- Closes a drone's tailplane just ahead of the elevator, between its two thin aluminium skins, so that the section resists twist as a closed box.
- Datum: elevator hinge axis. The skins' inner faces are flat, 10.3 mm above and below it, and open forward by 4.5° each.
- Ribs end 24 mm ahead of the axis and the skins 12 mm ahead. The elevator's round nose has an 11 mm radius.
- Hinge brackets, 5 mm thick and 440 mm apart, stand at both ends.
- Twist: up to 33 N m from the elevator. The closed section encloses about 14,000 mm².
- 90 a year. It must be light, as it sits far behind the centre of gravity.

The twist makes a shear flow of 33,000/(2 × 14,000) = 1.2 N/mm. That is tiny, so the lightest material that gives a decent gluing edge wins. Spruce does, and a bevelled strip needs only a saw and varnish.

At 4 mm thick, both the wood and each bond line carry 0.3 MPa. The strip stands from 23.5 to 19.5 mm ahead of the hinge. That is 0.5 mm clear of the ribs' ends, fully under the skins, and 8.5 mm from the elevator's nose.

Upper and lower edges are bevelled 4.5° to lie flat on the skins, with 0.15 mm left for adhesive. The height therefore falls from 24.0 mm in front to 23.4 mm behind.

Each strip is 434.7 mm long. It fills the space from one bracket to the next with 0.15 mm at each end.

CAD program (build123d, mm):

```python
"""Elevator cove."""

from collections import namedtuple
from math import atan, cos, degrees, radians, tan
from build123d import *

GLUE = 0.15
Panel = namedtuple("Panel", "root tip span pivot upper lower")
TAIL_HALF = (0.2, 0.12, 4.5)
EDGE_R = 0.001
TAILPLANE = Panel(476, 476, 1408, 0, TAIL_HALF, TAIL_HALF)
Surface = namedtuple("Surface", "nose long hinges horn travel droop")
ELEVATOR = Surface(11, 1400, (-660, -220, 220, 660), -220, 25, 20)
SURFACE_CHORD = 125
HINGE_T = 5
RIB_END, COVE_T = 24, 4  # the ribs end so far ahead of a hinge, and a strip closes the section there


def polygon(points):
    return Face(Wire.make_polygon(points))


def chord_at(panel, x):
    return panel.root + (panel.tip - panel.root) * x / panel.span


def wedge(panel):
    """Sweep of the trailing edge, and the slopes of the upper and lower flats square to it."""
    sweep = atan((1 - panel.pivot) * (panel.root - panel.tip) / panel.span)
    return degrees(sweep), *(degrees(atan(tan(radians(shape[2])) / cos(sweep))) for shape in (panel.upper, panel.lower))


def cove_section(panel, x):
    """Between the two skins ahead of a surface's nose, x aft from the hinge."""
    slope, front = radians(sum(wedge(panel)[1:]) / 2), 0.5 - RIB_END
    half = lambda y: (SURFACE_CHORD - y) * tan(slope) + (EDGE_R * chord_at(panel, x) - GLUE) / cos(slope)
    return polygon([(y, side * half(y)) for y, side in ((front, -1), (front + COVE_T, -1), (front + COVE_T, 1), (front, 1))])


def cove_long(surface):
    return surface.hinges[1] - surface.hinges[0] - HINGE_T - 2 * GLUE


panel = TAILPLANE
x = 0
surface = ELEVATOR

with BuildPart() as part:
    extrude(cove_section(panel, x), cove_long(surface) / 2, both=True)

result = part.part
```
